Inner end fitting for a drone's plug-in arm, 200 a year. It stays in the arm tube for good and is pushed into a socket on the body. Zero is the tube's inner end; distances run toward the body.

- Tube: 18 mm outside, 16 mm bore, with a 2 mm pin hole in its upper wall at −2.5 mm.
- Socket: its mouth is at 3 mm. A slot runs from there to 9 mm, with faces 9 mm to the right and 10.2 mm to the left, looking outward. Beyond it lies a 17 mm bore, free to 28 mm.
- Nut: M24 × 1, slid on from the tube. Its lip, 18.5 mm in bore, pulls at zero.
- Connector plug: 11.9 mm across, 10 mm long, with a key 2.95 mm wide on top. Three leads follow it into the tube.

In a landing the arm's foot, 107 mm out from zero and 230 mm down, takes 66 N upward and 40 N in any level direction. Water must not reach the connector.

Bending, twist and sealing all meet in 54 mm of length. The spigot is turned from 6061 bar in two chuckings, milled on two sides and anodised.

A tail of 15.8 mm reaches 27 mm into the tube, with 0.1 mm all round for glue. The 9.2 N m twist shears that glue by only 0.9 MPa, and a 2 mm pin sets the angle. The pin's hole opens into the bore behind the plug, so the pin is set in elastic sealant to keep water out.

The flange is 22 mm across, so it passes the nut's thread but is caught by the lip. Flats at 8.97 and 10.17 mm make it a tongue with 0.03 mm of play on each side. Being off centre, it won't enter upside down.

The nose is 16.94 mm across for a close fit in the socket. Its groove, 14.6 mm across, squeezes an O-ring of 1.5 mm cord by a fifth. With the 12 mm bore for plug and leads this is the weakest section. If it took all the bending, the stress would be (66 × 120 + 40 × 230) / 166 mm³ = 103 MPa. A notch in the nose's end takes the plug's key.

The part in FreeCAD (millimetres):

```python
"""Spigot CCW, for the arm of an anticlockwise rotor.

z runs outward, away from the body, and the tube's inner end lies at z = 195. y points up, and x to the left, looking outward.
"""

import FreeCAD as App
import Part
from FreeCAD import Vector

GLUE_PLAY = 0.1  # on each side of the tail
LEAD_IN = 0.4
PIN_D = 2
TUBE_D = 18
TUBE_WALL = 1
TUBE_FROM = 195
SOCKET_BORE = 17
COUPLER_THREAD = 24
SPIGOT_FROM, SPIGOT_TO, SPIGOT_FLANGE, SPIGOT_BORE, SPIGOT_PLAY = 168, 222, 22, 12, 0.06
SEAL_X = 182
SEAL_GROOVE_D = 14.6
SEAL_GROOVE_W = 2
TONGUE_FROM, TONGUE_PLAY = 186, 0.06  # the flats that keep the arm from turning
TONGUE_FLATS = {1: (-9, 10.2), -1: (-9.8, 9.4)}  # by the rotor's hand: no arm enters a socket of the other hand, or upside down
SPIGOT_PIN_X = 197.5
PLUG_KEY = (3, 2)


def half_section(*points):
    """The section of a round piece about z, from (radius, z)."""
    corners = [Vector(r, 0, z) for r, z in points]
    return Part.Face(Part.makePolygon(corners + corners[:1]))


def turned(*points):
    return half_section(*points).revolve(Vector(0, 0, 0), Vector(0, 0, 1), 360)


def ring(outer, inner, height, z=0):
    return turned((inner / 2, z), (outer / 2, z), (outer / 2, z + height), (inner / 2, z + height))


def pin_hole(z, through=True):
    """A spring pin's hole along y, through a round piece or only its upper wall."""
    start = -TUBE_D if through else 0
    return Part.makeCylinder(PIN_D / 2, TUBE_D - start, Vector(0, start, z), Vector(0, 1, 0))


def between_flats(hand, height, play=0):
    left, right = TONGUE_FLATS[hand]
    return Part.makeBox(right - left - play, 2 * COUPLER_THREAD, height, Vector(left + play / 2, -COUPLER_THREAD, 0))


def spigot_profile():
    c, nose, tail = LEAD_IN, (SOCKET_BORE - SPIGOT_PLAY) / 2, (TUBE_D - 2 * TUBE_WALL - 2 * GLUE_PLAY) / 2
    front = [(nose - c, SPIGOT_FROM), (nose, SPIGOT_FROM + 2 * c), (nose, TONGUE_FROM), (SPIGOT_FLANGE / 2 - c, TONGUE_FROM), (SPIGOT_FLANGE / 2, TONGUE_FROM + c)]
    back = [(SPIGOT_FLANGE / 2, TUBE_FROM), (tail, TUBE_FROM), (tail, SPIGOT_TO - c), (tail - c, SPIGOT_TO)]
    return front, back


hand = 1

front, back = spigot_profile()
spigot = turned(*front, *back, (SPIGOT_BORE / 2, SPIGOT_TO), (SPIGOT_BORE / 2, SPIGOT_FROM))
spigot = spigot.cut(ring(SPIGOT_FLANGE, SEAL_GROOVE_D, SEAL_GROOVE_W, SEAL_X - SEAL_GROOVE_W / 2))
spigot = spigot.common(between_flats(hand, SPIGOT_TO + 1, TONGUE_PLAY))  # two flats make a tongue of the flange
notch = Part.makeBox(PLUG_KEY[0], SOCKET_BORE, PLUG_KEY[1], Vector(-PLUG_KEY[0] / 2, 0, SPIGOT_FROM))  # notch for the plug's key
spigot = spigot.cut(notch)
spigot = spigot.cut(pin_hole(SPIGOT_PIN_X, through=False))

result = spigot
Part.show(result)
```
